Between the upright base joint and the level shoulder joint of a lunar arm, we need one rigid link. The datum is the base joint's output face, on its axis.

- Base joint: face 40 mm across; six M4 on a 30 mm circle; an 11 mm pilot 5 mm high; a 3 mm dowel on the same circle, on the shoulder face's side, 30 degrees from the nearest screw.
- Shoulder joint: axis 43 mm up, output face 22 mm to the side of the base axis. Eight M4 on 38 mm; a 10 mm pilot 5 mm high; a 3 mm dowel level with the axis, 22.5 degrees from the nearest screw.
- The shoulder's barrel, 65 mm across, turns above the base joint and must clear link and screw heads.
- Moment about the shoulder axis: up to 66 N m.
- Cold to -100 °C. Low mass. Two a year.

The shoulder's barrel has to sit over the base axis, so the link is an L: a foot under the barrel and a wall beside it. Both are 5.5 mm thick and 50 mm wide.

The barrel's underside is 43 - 32.5 = 10.5 mm up. The foot and an M4 head reach 9.5 mm, which leaves 1 mm.

Digging bends the wall in its own plane, where it is strongest: 66 N m over a section modulus of 5.5 x 50² / 6 = 2,290 mm³ is 29 MPa. The foot has it harder, as the same moment twists it between wall and base joint: even without the cheeks' help, 66,000 / (0.31 x 50 x 5.5²) is about 140 MPa of shear. 7075-T6 yields in shear at about 290 MPa, so it holds. Against folding the other way, two cheeks 2.5 mm thick tie wall to foot. They stop 18 mm up, about 1 mm clear of the barrel.

It is milled from one block of 7075-T6, so there is no joint at the corner to slip. The inside corners between foot and cheeks have a 5.5 mm radius for the cutter. Alone, this radius would be in the way of two of the base joint's screws, those nearest the cheeks: the foot is flat to 22.5 - 5.5 = 17 mm from the axis, and their 7 mm heads reach 15 + 3.5 = 18.5 mm, so they would sit crooked, 0.2 mm up the radius. So these two holes have a spot face 8 mm across, cut 0.1 mm into the foot's top to give each head one flat seat. Each face has its pilot hole, clearance holes and a 3.1 mm dowel hole.

The model, in CadQuery:

```python
"""Turret. Stands on the azimuth's output, and holds the shoulder's."""

from math import cos, radians, sin
import cadquery as cq

AZIMUTH_Y, AZIMUTH_DROP = 26, 43  # azimuth axis beside the upper arm's plane; its output face under the shoulder axis
CLEAR = {2: 2.4, 2.5: 2.9, 3: 3.4, 4: 4.5, 5: 5.5}
DOWEL_PLAY = 0.1
SPLINE_Z = 15
BARREL_WEB = 2.5
OUTPUT_PLATE, OUTPUT_DOWEL = 5.5, 3


class Size:
    """An actuator round one size of strain wave cup set, with the heights and diameters that follow."""

    def __init__(self, **sizes):
        self.bearing, self.spacer, self.nut = sizes["bearing"], sizes["spacer"], sizes["nut"]
        self.spline_width = sizes["spline_width"]
        self.cup_bore, self.output_pcd, self.output_screws = sizes["cup_bore"], sizes["output_pcd"], sizes["output_screws"]
        bore, outside, width = self.bearing
        self.spline_top = SPLINE_Z + self.spline_width
        self.web_top = self.spline_top + BARREL_WEB
        self.lower_bearing = self.web_top + self.spacer
        self.upper_bearing = self.lower_bearing + width + self.spacer
        self.nut_z = self.upper_bearing + width
        self.barrel_top = self.nut_z + self.nut
        self.output_z = self.barrel_top + 1


LIGHT = Size(spline_width=6, cup_bore=11, bearing=(40, 52, 7), spacer=1.5, nut=3.5, output_pcd=30, output_screws=6)
HEAVY = Size(spline_width=6.5, cup_bore=10, bearing=(50, 62, 6), spacer=3.5, nut=4, output_pcd=38, output_screws=8)
TURRET_WIDTH, TURRET_CHEEK, CHEEK_TOP, TURRET_FILLET = 50, 2.5, -25, 5.5
SPOT_FACE = (8, 0.1)  # diameter, and depth into the foot


def polar(r, angle):
    return r * cos(radians(angle)), r * sin(radians(angle))


def circle_of(pcd, count, start=0):
    return [polar(pcd / 2, start + k * 360 / count) for k in range(count)]


def output_screws(size):
    return circle_of(size.output_pcd, size.output_screws, 180 / size.output_screws)


def output_holes(size, plane):
    """What a piece on a joint's output has: pilot, screws and a dowel."""
    return (
        cq.Workplane(plane)
        .circle(size.cup_bore / 2)
        .pushPoints(output_screws(size))
        .circle(CLEAR[4] / 2)
        .pushPoints([(size.output_pcd / 2, 0)])
        .circle((OUTPUT_DOWEL + DOWEL_PLAY) / 2)
        .extrude(OUTPUT_PLATE)
    )


def output_plate(plane, length):
    """A plate with a half round end about the output's axis."""
    r = TURRET_WIDTH / 2
    return (
        cq.Workplane(plane)
        .moveTo(-r, 0)
        .threePointArc((0, -r), (r, 0))
        .lineTo(r, length)
        .lineTo(-r, length)
        .close()
        .extrude(OUTPUT_PLATE)
    )


TURRET_FACE = HEAVY.output_z - AZIMUTH_Y
TURRET_FOOT = cq.Plane((0, 0, 0), (0, 1, 0), (0, 0, 1))
TURRET_OUTPUT = cq.Plane((0, TURRET_FACE, AZIMUTH_DROP), (1, 0, 0), (0, 1, 0))

# cheeks
cheek_height = AZIMUTH_DROP + CHEEK_TOP
opening = (
    cq.Workplane("XZ")
    .center(0, OUTPUT_PLATE + AZIMUTH_DROP / 2)
    .rect(TURRET_WIDTH - 2 * TURRET_CHEEK, AZIMUTH_DROP)
    .extrude(-TURRET_FACE)
    .edges("|Y")
    .fillet(TURRET_FILLET)
)
cheeks = (
    cq.Workplane("XZ")
    .center(0, cheek_height / 2)
    .rect(TURRET_WIDTH, cheek_height)
    .extrude(-TURRET_FACE)
    .cut(opening)
)

# the cheeks' fillets would tilt these two screws' heads
spot_faces = (
    cq.Workplane("XY", origin=(0, 0, OUTPUT_PLATE - SPOT_FACE[1]))
    .pushPoints([(side * LIGHT.output_pcd / 2, 0) for side in (1, -1)])
    .circle(SPOT_FACE[0] / 2)
    .extrude(TURRET_FILLET)
)

result = (
    output_plate("XY", TURRET_FACE)
    .union(cheeks)
    .union(output_plate(TURRET_OUTPUT, AZIMUTH_DROP))
    .cut(output_holes(HEAVY, TURRET_OUTPUT))
    .cut(output_holes(LIGHT, TURRET_FOOT))
    .cut(spot_faces)
)
```
